Two fibre trunks enter a rack enclosure through its rear wall. They come with connectors fitted, so the wall must go on and off with the trunks in place, from behind. Datum: underside and centre plane of the case. Sizes in mm.

- Trunks up to 14 thick, centred at ±165, 23.5 up. Each is sealed by a slit rubber grommet made for a 25 hole in 1 mm sheet, with lips 29 across.
- The case is 445 wide. Its rear edge takes two M3 captive screws at ±115, 21 up, whose retainers press into 5.6 holes. The floor's rear edge is turned up into a sill 8.5 high, out to ±200, and the panel lies against it.
- The cover's underside is 42.6 up and its top 43.6. Its rear edge has notches 17 wide and 6 deep at ±177, open to the rear.
- Free depth under the cover, inward from its rear edge: 8.
- No load beyond handling. Indoors, dust to be kept out.
- 4,000 a year.

A trunk with connectors on cannot be threaded through a closed hole. Each 25 mm entry therefore opens downward through a slot 16 mm wide, which passes the 14 mm trunk. With the two captive screws undone, the panel draws rearward and lifts off.

The case's sill shuts the foot of each slot up to 8.5 mm. The grommet's lip ends at 9.0 mm, so a gap stays open to dust between them, 0.5 mm high in the middle and 2.9 mm at the slot's edges. Once the panel is on, each gap is filled from outside with soft sealing putty that does not harden, and filled afresh whenever the panel has been off.

It is 1 mm DC01, turret punched and powder coated, the thickness the grommet's groove wants. The slots cut the lower edge, so the stiffness has to come from the top, where a 7 mm flange folds inward between the lugs. That is the only bend.

Two 16 mm lugs stand up into the cover's notches with 0.5 mm of play a side before the coat, and locate the panel sideways. Elsewhere the panel must pass under the cover. A folded flange is good to about ±0.2 mm, so at a height of 42.5 mm, with a gap of only 0.1 mm, some panels would jam. The panel is therefore 41.9 mm high there (REAR_H), for a gap of 0.7 mm. It is 444 mm wide, just inside the case's outline.

Powder takes about 0.15 mm of that gap, so 0.35 to 0.75 mm is left, and dust would enter. A soft foam tape 1 mm thick and 6 mm wide shuts it, stuck under the cover 1 mm in from its rear edge, out to ±202. The relief at each end of the flange, 2 mm wide, stays open for 2.5 mm below the tape, and is filled from outside with the same putty as the gaps at the sill.

The cover's notches are 6 mm deep and the lugs 1 mm thick, so 17 × 5 mm stays open to dust behind each lug. The cover's designer is asked to cut the notches only 2 mm deep; the tape then shuts the last millimetre.

The part in FreeCAD (millimetres):

```python
"""Rear panel. y = 0 is the outer face, z = 0 the case's underside, x = 0 its centre plane. It comes off rearward, by two captive screws."""

import math

import FreeCAD as App
import Part
from FreeCAD import Vector

SHEET = 1
BEND_R = 1
BEND = SHEET + BEND_R
RELIEF_W, RELIEF_D = 2, 0.8                 # beside a flange, and past its bend
HEIGHT = 43.6
LUG_X = 177
LUG_W = 16
REAR_X, REAR_H, REAR_FLANGE, REAR_SCREW, RETAINER_HOLE = 222, 41.9, 7, (115, 21), 5.6       # 0.7 under the cover, for the fold's tolerance, powder and foam tape
ENTRY_X, ENTRY_Z, ENTRY_D, ENTRY_SLOT = 165, 23.5, 25, 16               # open below: the panel lifts off the trunks


lug, root = LUG_X - LUG_W / 2, REAR_H - BEND - RELIEF_D
outline = [(0, 0), (REAR_X, 0), (REAR_X, REAR_H), (lug + LUG_W, REAR_H), (lug + LUG_W, HEIGHT), (lug, HEIGHT), (lug, root), (0, root), (0, 0)]
inward = Vector(0, -1, 0)
half = Part.Face(Part.makePolygon([Vector(x, 0, z) for x, z in outline])).extrude(inward * SHEET)
half = half.cut(Part.makeCylinder(ENTRY_D / 2, SHEET, Vector(ENTRY_X, 0, ENTRY_Z), inward))
half = half.cut(Part.makeBox(ENTRY_SLOT, SHEET, ENTRY_Z, Vector(ENTRY_X - ENTRY_SLOT / 2, -SHEET, 0)))
half = half.cut(Part.makeCylinder(RETAINER_HOLE / 2, SHEET, Vector(REAR_SCREW[0], 0, REAR_SCREW[1]), inward))
panel = half.fuse(half.mirror(Vector(0, 0, 0), Vector(1, 0, 0)))

end = lug - RELIEF_W
diagonal = math.sqrt(0.5)


def point(y, z):
    return Vector(-end, y, z)


def bend_point(radius):
    return point(-BEND + radius * diagonal, REAR_H - BEND + radius * diagonal)


profile = Part.Wire([
    Part.Arc(point(0, REAR_H - BEND), bend_point(BEND), point(-BEND, REAR_H)).toShape(),
    Part.makePolygon([
        point(-BEND, REAR_H),
        point(-REAR_FLANGE, REAR_H),
        point(-REAR_FLANGE, REAR_H - SHEET),
        point(-BEND, REAR_H - SHEET),
    ]),
    Part.Arc(point(-BEND, REAR_H - SHEET), bend_point(BEND_R), point(-SHEET, REAR_H - BEND)).toShape(),
    Part.makePolygon([
        point(-SHEET, REAR_H - BEND),
        point(-SHEET, root),
        point(0, root),
        point(0, REAR_H - BEND),
    ]),
])
flange = Part.Face(profile).extrude(Vector(2 * end, 0, 0))

result = panel.fuse(flange).removeSplitter()
Part.show(result)
```
